One part must release a cart's tipping tub and serve as the handle that lifts it. Datum: the front face of the chassis catch plate. The plate has two slots, 17 mm wide and 13 mm high, 62 mm to either side of the middle. On the tub, in line with them, are two guide plates with 11 mm holes, 11 to 13 mm and 67 to 69 mm ahead. Springs in between, 11 N in all, push the part toward the catch through plastic guides of 10.3 mm bore, whose ends rest 16 mm ahead. The pull is 12 mm. Heat and weld errors may put the catch 4.5 mm further off or 4 mm nearer. The part should lock by itself when the tub drops onto the chassis from above. Lift: 340 N. Outdoors, 40,000 a year.

A U bent from 10 mm rod fits the guides and is a comfortable handle. It leaves 31 mm for the fingers ahead of the front plate, and 114 mm between the legs. The lift starts with the part pulled out 12 mm, so it bends each leg with 170 N x 49 mm, or 85 MPa, and S235 is plenty.

The legs reach 6.5 mm past the catch's face. With the catch 4.5 mm further off they still hold by 2 mm. With it 4 mm nearer, the 12 mm pull still frees them by 1.5 mm.

The tips are ground 30 degrees from plumb, longest on top. The slanted underside rides over the plate as the tub drops, while the full length on top holds against lifting. With the catch 4 mm nearer, the tips land on the plate and the user must keep pulling.

A 3 mm hole across each leg, 14.5 mm ahead of the catch, takes a pin. The guide pushes on the pin, and the pin stops against the rear plate. The rod is bent, drilled, ground and zinc plated.

CAD program (FreeCAD, mm):

```python
"""Latch loop. The catch's front face is at x = -28, ahead is -x, and z = 0 is the legs' middle, with +z up."""

from math import cos, radians, sin, tan
import FreeCAD as App
import Part
from FreeCAD import Vector

LATCH_T = 2
CROSS_PIN = (3, 16)  # diameter, length: the pin in each leg, on which the spring's guide pushes
LATCH_HALF = 104
LATCH_X = (-97, -39)
LATCH_ROD, LEG_Y, LATCH_R, PULL_X, LEG_TIP = 10, 62, 15, -133, -21.5
RAMP = 30  # from plumb, on the legs' tips
LATCH_PIN_X = LATCH_X[1] - LATCH_T - CROSS_PIN[0] / 2

bend_x, bend_y = PULL_X + LATCH_R, LEG_Y - LATCH_R
mid_x = bend_x - LATCH_R * cos(radians(45))
mid_y = bend_y + LATCH_R * sin(radians(45))
path = Part.Wire(
    [
        edge.toShape()
        for edge in (
            Part.LineSegment(Vector(LEG_TIP, LEG_Y, 0), Vector(bend_x, LEG_Y, 0)),
            Part.Arc(Vector(bend_x, LEG_Y, 0), Vector(mid_x, mid_y, 0), Vector(PULL_X, bend_y, 0)),
            Part.LineSegment(Vector(PULL_X, bend_y, 0), Vector(PULL_X, -bend_y, 0)),
            Part.Arc(Vector(PULL_X, -bend_y, 0), Vector(mid_x, -mid_y, 0), Vector(bend_x, -LEG_Y, 0)),
            Part.LineSegment(Vector(bend_x, -LEG_Y, 0), Vector(LEG_TIP, -LEG_Y, 0)),
        )
    ]
)
section = Part.Wire(
    [Part.Circle(Vector(LEG_TIP, LEG_Y, 0), Vector(-1, 0, 0), LATCH_ROD / 2).toShape()]
)
loop = path.makePipeShell([section], True, False)

# ramps ride over the catch plate as the tub comes down
points = [
    Vector(LEG_TIP + (z - LATCH_ROD / 2) * tan(radians(RAMP)), -LATCH_HALF, z)
    for z in (LATCH_ROD, -LATCH_ROD)
]
points.append(Vector(LEG_TIP + LATCH_ROD, -LATCH_HALF, -LATCH_ROD))
ramps = Part.Face(Part.makePolygon(points + points[:1])).extrude(Vector(0, 2 * LATCH_HALF, 0))

# the pins are driven in and out from the sides, between the guide plates
pin_holes = Part.makeCylinder(
    CROSS_PIN[0] / 2, 2 * LATCH_HALF, Vector(LATCH_PIN_X, -LATCH_HALF, 0), Vector(0, 1, 0)
)

result = loop.cut(ramps).cut(pin_holes)
Part.show(result)
```
